This pinion steers the drive wheel of a 2-tonne pallet truck. It sits on a gearmotor's shaft and turns a large spur gear back and forth through half a turn, all day, lightly greased, in floor dust.

The gear has module 3, 84 teeth, a 20° pressure angle and 22 mm of face. The shafts are 153 mm apart. Heights count upward from the gear's lower face:

- The motor shaft hangs down from a shoulder at 25. It is 20 mm in diameter, 21.5 long below the shoulder, with a 6 × 6 × 20 parallel key.
- An M6 screw in the shaft's end, with a 24 mm washer, must clamp the pinion against the shoulder.

The motor is lowered into place with the pinion already on it, through a 62 mm hole. Steering takes 220 N m at the large gear in normal use and 450 N m at peak. Annual need: 100.

At a 153 mm centre distance and module 3, an 84-tooth gear leaves 18 teeth for the pinion. Its tip diameter is 60, so it passes the 62 hole on the motor.

Peak torque here is 450 × 18/84 = 96 N m, or 3.6 kN at the 27 mm pitch radius. The pinion is 22 long, 0.5 more than the shaft, so the washer clamps the pinion and not the shaft's end. It hangs from 25 down to 3, which leaves 19 mm of tooth contact. Root bending is then about 3,600 / (19 × 3 × 0.31) = 200 MPa. Quenched and tempered 42CrMo4 carries that with a good margin and can still be hobbed, so no tooth grinding is needed after hardening.

The blank is turned and reamed to 20, with a lead-in on the motor side. The keyway is broached 6 wide, to 12.8 from the centre. Each tooth is 0.15 thinner at the pitch circle, for running clearance.

The part in CadQuery (millimetres):

```python
"""Pinion. z = 0 is its lower face, 3 above the gear's lower face; the motor is on the +z side."""

import math
import cadquery as cq

LEAD_IN = 0.5


def polar(origin, length, degrees):
    return (origin[0] + length * math.cos(math.radians(degrees)), origin[1] + length * math.sin(math.radians(degrees)))


MODULE = 3
PINION_TEETH = 18
PINION_W = 22
BACKLASH = 0.15
MOTOR_SHAFT = 20
KEY_W = 6
KEYWAY = 12.8


def teeth(count):
    """An involute wheel, 20 degrees, with a tooth on +x."""
    pitch = MODULE * count / 2
    base, root, tip = pitch * math.cos(math.radians(20)), pitch - 1.25 * MODULE, pitch + MODULE

    def involute(r):
        a = math.acos(min(base / r, 1))
        return math.tan(a) - a

    def half(r):
        return math.degrees((math.pi * MODULE / 2 - BACKLASH) / (2 * pitch) + involute(pitch) - involute(r))

    def spot(k, r, way, ahead=0):
        return polar((0, 0), r, 360 * (k + ahead) / count + way * half(r))

    low = max(base, root)
    middle = (low + tip) / 2
    wheel = cq.Workplane("XY").moveTo(*spot(0, root, -1))
    for k in range(count):
        if low > root:
            wheel = wheel.lineTo(*spot(k, low, -1))
        wheel = (
            wheel.threePointArc(spot(k, middle, -1), spot(k, tip, -1))
            .threePointArc(spot(k, tip, 0), spot(k, tip, 1))
            .threePointArc(spot(k, middle, 1), spot(k, low, 1))
        )
        if low > root:
            wheel = wheel.lineTo(*spot(k, root, 1))
        wheel = wheel.threePointArc(spot(k, root, 0, 0.5), spot(k, root, -1, 1))
    return wheel.close()


keyway = cq.Workplane("XY").box(KEYWAY, KEY_W, PINION_W, centered=(False, True, False))

pinion = (
    teeth(PINION_TEETH)
    .extrude(PINION_W)
    .faces(">Z")
    .workplane(origin=(0, 0, 0))
    .cskHole(MOTOR_SHAFT, MOTOR_SHAFT + 2 * LEAD_IN, 90)
    .cut(keyway)
)

result = pinion
```
